- Inside a round conveyor column made of eight aluminium staves, one of these at each end holds the staves in a circle and ties them to the end plate.
- Datum: column axis and the end plate's inner face.
- Staves: one every 45°, each with a 30 mm wide flat facing inward, 272 mm from the axis. One M10 screw per stave comes from outside, 20.3 mm from the end plate, and its tip reaches 257 mm from the axis.
- End plates: steel, 600 mm across; their openings stay within 236 mm of the axis, but for two M16 holes and some rim notches in the top one, all beyond 278 mm.
- Screws are tightened to 25 N m, about 25 / (0.2 x 0.010) = 12.5 kN each.
- Shipped lying down, the machine rests about half its 1200 kg on the column's top: 5.9 kN across the axis.
- At the foot, nobody can reach inside once the staves are on.
- 800 a year.

With no access from inside at the foot, the screws need their thread in the hoop itself, and that sets its thickness. I use 12.7 mm flat bar in S235, rolled to 272 mm outside radius so that every stave's flat bears on it.

An M10 thread then has 12.7 mm of length. Counting half the thread's cylinder as metal, the preload shears it at 12,500 / (π x 10 x 12.7 / 2) = 63 N/mm². A 5 mm wall would see 159, more than the 136 at which S235 yields in shear.

The bar is 50.8 mm high. Its eight tapped holes lie every 45°, 20.3 mm from the edge that is welded to the end plate. Since the pattern repeats at each stave, the same hoop turned over fits the other end of the column.

Steel also lets the hoop be welded to the steel plate, which carries the 5.9 kN from the plate into the column during shipping.

The part in CadQuery (millimetres):

```python
"""End hoop."""

import cadquery as cq

PLATE_13 = 12.7
STATION_ANGLE = 45
STAVES = 8
HOOP_R = 272
HOOP_H = 50.8
END_BOLT_DROP = 33

HOOP_BOLT_Z = END_BOLT_DROP - PLATE_13


def drill(body, d, depth=20):
    """Tapped holes for the staves' screws, cut inward from the outer face."""
    hole = (
        cq.Workplane("YZ", origin=(HOOP_R - depth, 0, HOOP_BOLT_Z))
        .circle(d / 2)
        .extrude(depth + 1)
    )
    for k in range(STAVES):
        body = body.cut(hole.rotate((0, 0, 0), (0, 0, 1), k * STATION_ANGLE))
    return body


thread = 10

hoop = cq.Workplane("XY").circle(HOOP_R).circle(HOOP_R - PLATE_13).extrude(HOOP_H)

result = drill(hoop, thread)
```
